An upright intermediate shaft in a robot arm links two belts. This part holds the shaft's bearings, and must let a fitter move the shaft to tension the lower belt.

Datum: a 44 mm bore through the arm's deck, which is at least 16 mm thick there, heights from the deck's top face.
- Shaft axis at mid-adjustment: 2 mm from the bore's centre, square to the belt's run. It must move at least 1 mm either way along the belt.
- Bearings: 6202 (35 × 11) from −15 to −4, and 6001 (28 × 8) from 6 to 14. The shaft goes in with the 6202 on it; the 6001 follows from above.
- Lower belt at −28.5, set to 250 N a strand; upper belt at 23.5, pulling 152 N.
- Three M4 threads in the deck on a 57 mm circle.
- Free radius 38 mm above the deck; the underside can be reached until a cover closes it, after the lower belt is on its pulleys.
- 1,500 a year.

A sliding mount needs slots, guides and room. With the shaft already 2 mm off the bore's centre, an eccentric does the same by turning. Forty-five degrees either way moves the shaft 2 × sin 45° = 1.4 mm along the belt.

The strands pull 500 N together on a 2 mm arm, so 1 N m tensions them, with about 5 N m more for friction in the bore. The belt pulls 13.5 mm below the part, which therefore presses on the bore with about 1000 N at its lower end and 500 N the other way at its top: 1500 N × 0.15 × 22 mm = 5 N m. A forked key in two notches, 6 mm wide, in the lower rim does that. Three curved slots in a 68 mm flange let the part turn, and M4 screws then lock it.

It is turned from 6061 bar, with the bearing seats bored off centre. The thinnest wall, beside the 6202, is 2.5 mm and is backed by the deck's bore. That bearing, nearest the heavy belt, is a press fit; the 6001 slides in, so no pressing force crosses its balls. Between them the bore narrows to 30 and 25 mm, to bear on the outer rings only.

The model, in CadQuery:

```python
"""Bearing cartridge. z = 0 is its lower face, 15 mm below the deck's top face; the z axis is the deck bore's, and the lower belt runs along x."""

import math
import cadquery as cq

CLEAR = {3: 3.4, 4: 4.5, 5: 5.5, 6: 6.6, 8: 9, 10: 11}
SLIP = 0.04
PRESS = 0.014
CLOSE = 0.01  # play of the upper bearing in its seat
LEAD_IN = 0.5
Z_DECK = 404
CARTRIDGE_D, CARTRIDGE_NECK, CARTRIDGE_FLANGE, CARTRIDGE_T, Z_CARTRIDGE, CARTRIDGE_H = 44, 40, 68, 6, 389, 29
THROW, SWING, CARTRIDGE_NOTCH = 2, 45, (6, 3)
CARTRIDGE_CIRCLE, CARTRIDGE_TURNS = 57, (0, 120, 240)  # the screws' circle, and the angle of each slot's middle
PINION_BEARING = {"name": "6202", "outside": 35, "width": 11}
WHEEL_BEARING = {"name": "6001", "outside": 28, "z": CARTRIDGE_H - 8}


def bore(d, low, top, lead_low=False):
    """A bored seat with its lead-in at the top, or at the bottom."""
    r = d / 2
    mouth = [(r + LEAD_IN, low), (r, low + LEAD_IN), (r, top)] if lead_low else [(r, low), (r, top - LEAD_IN), (r + LEAD_IN, top)]
    return (
        cq.Workplane("XZ", origin=(0, THROW, 0))
        .polyline([(0, low), *mouth, (0, top)])
        .close()
        .revolve(360, (0, 0, 0), (0, 1, 0))
    )


def pilot(d, play=SLIP):
    return (d - play) / 2


CARTRIDGE_SEAT, CARTRIDGE_WEBS = Z_DECK - Z_CARTRIDGE, (30, 25)  # the webs bear on the outer rings only
LOW_SEAT, TOP_SEAT = PINION_BEARING["outside"] - PRESS, WHEEL_BEARING["outside"] + CLOSE  # the upper bearing slides into its seat


def polar(r, angle):
    return r * math.cos(math.radians(angle)), r * math.sin(math.radians(angle))


def cartridge_slot(turn):
    inner, outer = (CARTRIDGE_CIRCLE - CLEAR[4]) / 2, (CARTRIDGE_CIRCLE + CLEAR[4]) / 2
    start, end = turn - SWING, turn + SWING
    return (
        cq.Workplane("XY")
        .moveTo(*polar(inner, start))
        .threePointArc(polar(inner, turn), polar(inner, end))
        .tangentArcPoint(polar(outer, end), relative=False)
        .threePointArc(polar(outer, turn), polar(outer, start))
        .tangentArcPoint(polar(inner, start), relative=False)
        .close()
        .extrude(CARTRIDGE_H)
    )


flange = (
    cq.Workplane("XY", origin=(0, 0, CARTRIDGE_SEAT))
    .circle(CARTRIDGE_FLANGE / 2)
    .extrude(CARTRIDGE_T)
    .edges("%CIRCLE")
    .chamfer(LEAD_IN)
)
neck = (
    cq.Workplane("XY", origin=(0, 0, CARTRIDGE_SEAT + CARTRIDGE_T))
    .circle(CARTRIDGE_NECK / 2)
    .extrude(CARTRIDGE_H - CARTRIDGE_SEAT - CARTRIDGE_T)
    .faces(">Z")
    .edges()
    .chamfer(LEAD_IN)
)
cartridge = (
    cq.Workplane("XY")
    .circle(pilot(CARTRIDGE_D))
    .extrude(CARTRIDGE_SEAT)
    .faces("<Z")
    .edges()
    .chamfer(LEAD_IN)
    .union(flange)
    .union(neck)
)

cartridge = cartridge.cut(bore(LOW_SEAT, 0, PINION_BEARING["width"], lead_low=True))
cartridge = cartridge.cut(bore(TOP_SEAT, WHEEL_BEARING["z"], CARTRIDGE_H))
for d, top in zip(CARTRIDGE_WEBS, (CARTRIDGE_SEAT, CARTRIDGE_H)):
    cartridge = cartridge.cut(cq.Workplane("XY").center(0, THROW).circle(d / 2).extrude(top))
for turn in CARTRIDGE_TURNS:
    cartridge = cartridge.cut(cartridge_slot(turn))
cartridge = cartridge.cut(
    cq.Workplane("XY").box(CARTRIDGE_NOTCH[0], CARTRIDGE_FLANGE, CARTRIDGE_NOTCH[1], centered=(True, True, False))
)

result = cartridge
```
